- Joins a 450 mm drive wheel to its shaft on an outdoor robot.
- Datum: the end face of a 32 mm sleeve on the shaft, against which the hub is clamped.
- Shaft: 24.98 mm across, ending 33.5 mm beyond the datum. Key 8 × 7 × 28 mm, standing 3 mm proud. An M8 screw with a 32 mm washer clamps from the end.
- Inboard, a fixed housing 60 mm across ends 2 mm short of the datum.
- Wheel: a 4 mm plastic disc with a 45 mm centre hole. It seats 22 mm beyond the datum and takes six M6 screws on a 76 mm circle.
- Torque: 49 N m rated, 98 N m peak. Weight on the wheel: up to 500 N.
- 600 a year.

The hub carries 98 N m through a key, so the key decides the material. The force is 98 / 0.0125 = 7,840 N. On 20 mm of straight key, 3 mm high, that is 131 MPa, about half the yield of 6061-T6. Aluminium is enough, and it saves weight over steel.

It is turned from bar. Bore, pilot and wheel face are cut in one chucking, so the wheel runs true. The keyway is broached afterwards.

The hub is 34 mm long, half a millimetre more than the shaft, so the end washer clamps the hub and does not land on the shaft. A flange 96 mm across and 10 mm thick holds the six threads, and starts 12 mm out, clear of the housing. Beyond it, a 44.5 mm pilot centres the wheel.

CAD program (CadQuery, mm):

```python
"""Wheel hub."""

import cadquery as cq

WHEEL_PCD = 76
HUB_LONG = 34
HUB = [(25, 0, 0.5), (46, 0, 0.5), (46, 12), (96, 12, 0.5), (96, 22, 0.5), (44.5, 22), (44.5, HUB_LONG, 1), (25, HUB_LONG, 0.5)]
HUB_KEYWAY = (8, 15.8)  # DIN 6885 for a shaft of 25: width, and floor from the axis


def chamfered(profile):
    """The corners (radius, z) of a turned profile (diameter, z, chamfer), with its chamfers cut."""
    points, corners = [cq.Vector(p[0] / 2, p[1]) for p in profile], []
    for before, here, after, p in zip(points[-1:] + points[:-1], points, points[1:] + points[:1], profile):
        cut = [here + (other - here).normalized() * p[2] for other in (before, after)] if len(p) > 2 else [here]
        corners += [(c.x, c.y) for c in cut]
    return corners


keyway = cq.Workplane("XY").box(HUB_KEYWAY[1], HUB_KEYWAY[0], HUB_LONG, centered=(False, True, False))

result = (
    cq.Workplane("XZ")
    .polyline(chamfered(HUB))
    .close()
    .revolve(360, (0, 0), (0, 1))
    .cut(keyway)
    .copyWorkplane(cq.Workplane("XY", origin=(0, 0, HUB[4][1])))
    .polarArray(WHEEL_PCD / 2, 0, 360, 6)
    .hole(6, 11)
)
```
